- What it does: closes the upper back of a toy robot and traps the neck and both arms against the chest panel.
- Datum: floor under the axle's middle; y back, z up, mm.
- Chest: meets at y 0 with a 1.4 mm tongue. Its 5 mm screw bosses end at (±17, -8, 60).
- Rear skirt below: the joint is a cone with apex (0, -25, 52), through x/z 0/51.2, 30/52, 58/53.8 and 87/56.8 at y 40. Inside it stands a 2 mm band with two windows, 7.4 x 2.5, at x ±5.3, z 53.65; they are open toward the back.
- Neck: 18 x 16, with a 24 x 22 flange whose top is at z 65.2. The head rests at z 67.6.
- Arms: 9 mm pegs on axes through (±37.5, 0, 62), rising 10° outward, with an 11 mm collar 7.2 inward of that point. Further in, each peg carries a friction ring of 1 mm cord at 10.4 and, against the inside of the body, a 10.8 mm flange at 12.3 that keeps the arm in.
- A 90 N pull on the head puts 20 N on each window. An arm may be pulled with 90 N.
- It goes on after the other body shells, from behind. 100,000 a year.

Because this panel goes on after the other body shells and from behind, its lower edge can hook in. Two tongues, 7 x 2.2 mm, reach forward to y 27 and slide through the band's windows as the panel closes. Their tips are chamfered to find the way. At 20 N each the shear is 20 / 15.4 = 1.3 MPa. That leaves just two screws, at the top.

Those screws sit in tubes that run 8 mm past the joint to the chest's bosses, with 4.9 mm counterbores for the heads. Webs on the tubes carry the roof under the head.

Neck opening and shoulder bores are the other halves of the chest's, so the joint plane runs through every bearing and needs no slide in the mould. The panel is moulded in white ABS, 2.2 mm thick, with a rebate over the chest's tongue and a gap to the skirt that narrows from 0.09 mm at the back to 0.04 mm at the chest.

The part in build123d (millimetres):

```python
"""Back."""

import math
from functools import cache
from build123d import *

DEPTH = 81
WALL = 2.2
DRAFT = 1  # shells, degrees
FINE = 0.7  # draft of bosses, ribs and bores
LIP, LIP_PLAY = 1.4, 0.1  # tongue on the front halves, rebate in the rear ones
CLEAR_D = 2.5
BOSS_D = 5
TUBE_D, TUBE_BORE, TUBE_FLOOR = 7.6, 4.9, 2
NECK_W = 18
NECK_D = 16
HEM_Z, FLOOR_Z, FLOOR_R, TOP_Z = 6.2, 3, 37, 67.5
BELL = [(41, -10), (DEPTH / 2, HEM_Z), (40, 19), (39, 30), (36.8, 42), (33.3, 54), (31.4, 60), (29.8, 64), (26.5, 67), (19, 68.5)]  # radius, height
AXLE_Z = 27.5
FENDER_R, FENDER_X, FENDER_BLEND = 23, 43.7, 5
SEAM_APEX_Y, SEAM_Y = 25, -40  # a white panel sits in a cone, from an apex at the first depth through its edge at the second
BACK_SEAM = 52, [(0, 51.2), (30, 52), (58, 53.8), (87, 56.8)]
PANEL_GAP = 0.1
TONGUE_X, TONGUE_Y, TONGUE_Z, TONGUE_W = 5.3, 27, 53.7, 7  # two on the back, which hold the top of the toy down
OPENING_R = 35  # in the floor, for the base
TORSO_SCREWS, ROOF_WEB = [(-17, 60), (17, 60)], 1.3
BODY_JOINT_Y = -8
SHOULDER_X = 37.5
SHOULDER_Z = 62
SHOULDER_TILT = 10
PEG_D = 9
SHOULDER_BORE = 9.2
COLLAR_D = 11
SHOULDER_SEAT = -7.2
RING_AT = -10.4
SHOULDER_PAD = -12.2
RING_CORD, RING_SQUEEZE, GROOVE_W = 1, 0.2, 1.3  # the friction ring lies on the peg, in a groove of the bore
SLEEVE_D = 9.8
SIDES = (-1, 1)


def tan(degrees):
    return math.tan(math.radians(degrees))


def rod(start, end, d, taper=0.0):
    """A round bar, d across at its start, that widens toward its end by the taper."""
    way = Vector(end) - Vector(start)
    plane = Plane(start, z_dir=way)
    if not taper:
        return Solid.make_cylinder(d / 2, way.length, plane)
    return Solid.make_cone(d / 2, d / 2 + way.length * tan(taper), way.length, plane)


def block(xs, ys, zs):
    """A box between the given bounds."""
    return Solid.make_box(*(abs(b - a) for a, b in (xs, ys, zs)), Plane((min(xs), min(ys), min(zs))))


def across(y):
    """The sketch plane at that depth: x to the right, z up, extruding toward the front."""
    return Plane.XZ.offset(-y)


def trim(point, outward):
    """A plane that cuts a flat on a front half, with its draft."""
    return Plane(point, z_dir=Vector(outward) + Vector(0, -tan(DRAFT), 0))


def slab(y0, y1):
    return block((-80, 80), (y0, y1), (-20, 160))


def inset_points(curve, inset, count):
    """Points that lie inset to the left of a curve in the XY plane."""
    return [curve.position_at(k / count) + curve.tangent_at(k / count).rotate(Axis.Z, 90) * inset for k in range(count + 1)]


def half_shell(skin, room, tongue):
    """The front half of a hollow skin, with a tongue or with the rebate for it."""
    with BuildPart() as shell:
        add(skin(0))
        add(slab(0, 80), mode=Mode.SUBTRACT)
        if tongue:
            add(skin((WALL + LIP_PLAY) / 2) & slab(-1, LIP))
        else:
            add(skin((WALL - LIP_PLAY) / 2) & slab(-LIP - 2 * LIP_PLAY, 1), mode=Mode.SUBTRACT)
        add(room, mode=Mode.SUBTRACT)
    return shell.part


def with_tubes(shell, skin, places, tip_y):
    """The shell with counterbored tubes, through which the screws reach the other half's bosses."""
    with BuildPart() as part:
        add(shell)
        for x, z in places:
            add(rod((x, tip_y, z), (x, -45, z), TUBE_D, FINE) & skin((WALL + LIP_PLAY) / 2))
            add(rod((x, tip_y - TUBE_FLOOR, z), (x, -45, z), TUBE_BORE, FINE), mode=Mode.SUBTRACT)
            add(rod((x, tip_y, z), (x, tip_y - TUBE_FLOOR - 1, z), CLEAR_D), mode=Mode.SUBTRACT)
    return part.part


@cache
def bell(inset):
    with BuildPart() as body:
        with BuildSketch(Plane.YZ):
            with BuildLine():
                side = Spline(*inset_points(Edge.make_spline([(r, z, 0) for r, z in BELL]), inset, 40))
                Polyline(side @ 1, (0, (side @ 1).Y), (0, (side @ 0).Y), side @ 0)
            make_face()
        revolve(axis=Axis.Z)
    return body.part


def hem_cone(inset):
    """The cone that turns the skirt in, from its hem to its floor."""
    slope = (DEPTH / 2 - FLOOR_R) / (HEM_Z - FLOOR_Z)
    bottom = FLOOR_R - slope * FLOOR_Z - inset * math.hypot(1, slope)
    return Solid.make_cone(bottom, bottom + slope * 80, 80, Plane((0, 0, 0), x_dir=(0, 1, 0)))


@cache
def body_skin(inset):
    """The bell with a fender blended in toward each wheel; its flats have the draft of a front half."""
    with BuildPart() as skin:
        add(bell(inset))
        with Locations(Location((0, 0, AXLE_Z), (0, 90, 0))):
            Cylinder(FENDER_R - inset, 110, rotation=(0, 0, 90))
        fillet([e for e in skin.edges().filter_by(GeomType.BSPLINE) if abs(e.center().X) > 20], FENDER_BLEND + inset)
        add(slab(1 - BODY_JOINT_Y, 80), mode=Mode.SUBTRACT)
        for side in SIDES:
            split(bisect_by=trim((side * (FENDER_X - inset), 0, 0), (side, 0, 0)), keep=Keep.BOTTOM)
        split(bisect_by=trim((0, 0, TOP_Z - inset), (0, 0, 1)), keep=Keep.BOTTOM)
        split(bisect_by=trim((0, 0, FLOOR_Z + inset), (0, 0, -1)), keep=Keep.BOTTOM)
        add(hem_cone(inset), mode=Mode.INTERSECT)
    return skin.part


def shoulder(side):
    """A shoulder's frame: z along its axis and outward, x toward the front."""
    tilt = math.radians(SHOULDER_TILT)
    return Plane((side * SHOULDER_X, 0, SHOULDER_Z), x_dir=(0, -1, 0), z_dir=(side * math.cos(tilt), 0, math.sin(tilt)))


@cache
def body_room():
    with BuildPart() as room:
        add(body_skin(WALL))
        for side in SIDES:  # a pad round each shoulder's bore
            with BuildSketch(shoulder(side).offset(SHOULDER_PAD) * Rot(0, DRAFT, 0)):
                with BuildLine():
                    Polyline((-5, side * 6.3), (20, side * 6.8), (20, -side * 12), (-5, -side * 12), close=True)
                make_face()
            extrude(amount=10, mode=Mode.SUBTRACT)
    return room.part


@cache
def body_openings():
    """One half of the openings for neck, shoulders, axle and base."""
    with BuildPart() as openings:
        with BuildSketch(across(WALL)):
            with Locations((0, TOP_Z)):
                Rectangle(NECK_W + 0.3, 8)
        extrude(amount=NECK_D / 2 + WALL + 0.1, taper=DRAFT)
        for side in SIDES:
            for d, start, end in (  # the bore, the seat of the arm's collar, and the friction ring's groove
                    (SHOULDER_BORE, SHOULDER_PAD - 1, 0), (COLLAR_D + 0.4, SHOULDER_SEAT, 0),
                    (PEG_D + 2 * (RING_CORD - RING_SQUEEZE), RING_AT - GROOVE_W / 2, RING_AT + GROOVE_W / 2)):
                with BuildSketch(shoulder(side).offset(start)):
                    SlotCenterPoint((-3, 0), (0, 0), d)
                extrude(amount=end - start)
        with BuildSketch(Plane.YZ):
            SlotCenterPoint((3, AXLE_Z), (0, AXLE_Z), SLEEVE_D + 0.2)
        extrude(amount=FENDER_X + 1, both=True)
        with BuildSketch():
            SlotCenterPoint((0, 3), (0, 0), 2 * OPENING_R)
        extrude(amount=FLOOR_Z + WALL + 1)
    return openings.solids()


@cache
def body_shell(tongue):
    """One half of the whole body, from which the skirt and the white panel are cut."""
    with BuildPart() as shell:
        add(half_shell(body_skin, body_room(), tongue))
        add(body_openings(), mode=Mode.SUBTRACT)
    return shell.part


def seam_cone(seam, grow):
    """The cone in which a white panel sits, so that its edge meets the skirt's squarely."""
    height, edge = seam
    points = [(-x, z) for x, z in edge[:0:-1]] + edge
    curve = Edge.make_spline([(x, z, 0) for x, z in points])
    rim = [Vector(p.X, SEAM_Y, p.Y) for p in inset_points(curve, -grow, 40)]
    apex, wires = Vector(0, SEAM_APEX_Y, height), []
    for size in (0.3, 1.15):
        low = [apex + (p - apex) * size for p in rim]
        high = [apex + (Vector(p.X, SEAM_Y, 200) - apex) * size for p in (rim[-1], rim[0])]
        wires.append(Wire([Edge.make_spline(low), Edge.make_line(low[-1], high[0]), Edge.make_line(*high), Edge.make_line(high[1], low[0])]))
    return Solid.make_loft(wires, ruled=True)


def roof_webs(y):
    """From that depth to the wall, they stand on the screws' tubes and carry the roof on which the head sits."""
    with BuildPart() as webs:
        with BuildSketch(across(y)):
            with Locations(*[(x, z + BOSS_D / 2 - 0.6) for x, z in TORSO_SCREWS]):
                Rectangle(ROOF_WEB, 6, align=(Align.CENTER, Align.MIN))
        extrude(amount=25, taper=-FINE)
        add(body_skin((WALL + LIP_PLAY) / 2 + 0.3), mode=Mode.INTERSECT)
    return webs.solids()


@cache
def make_back():
    """Drawn facing the front, and turned round in the robot."""
    with BuildPart() as back:
        add(body_shell(False) & seam_cone(BACK_SEAM, -PANEL_GAP))
        add(roof_webs(-LIP - 0.5))
        with BuildPart(mode=Mode.PRIVATE) as tongues:  # they slide through the rear skirt's keeper as the back goes on
            with BuildSketch(across(-TONGUE_Y)):
                with Locations((0, TONGUE_Z)), GridLocations(2 * TONGUE_X, 0, 2, 1):
                    Rectangle(TONGUE_W, WALL)
            extrude(amount=8, taper=-FINE)
            chamfer(tongues.edges().group_by(Axis.Y)[-1], 0.5)
        add(tongues.part & body_skin((WALL + LIP_PLAY) / 2))
    return with_tubes(back.part, body_skin, TORSO_SCREWS, -BODY_JOINT_Y)


result = make_back()
```
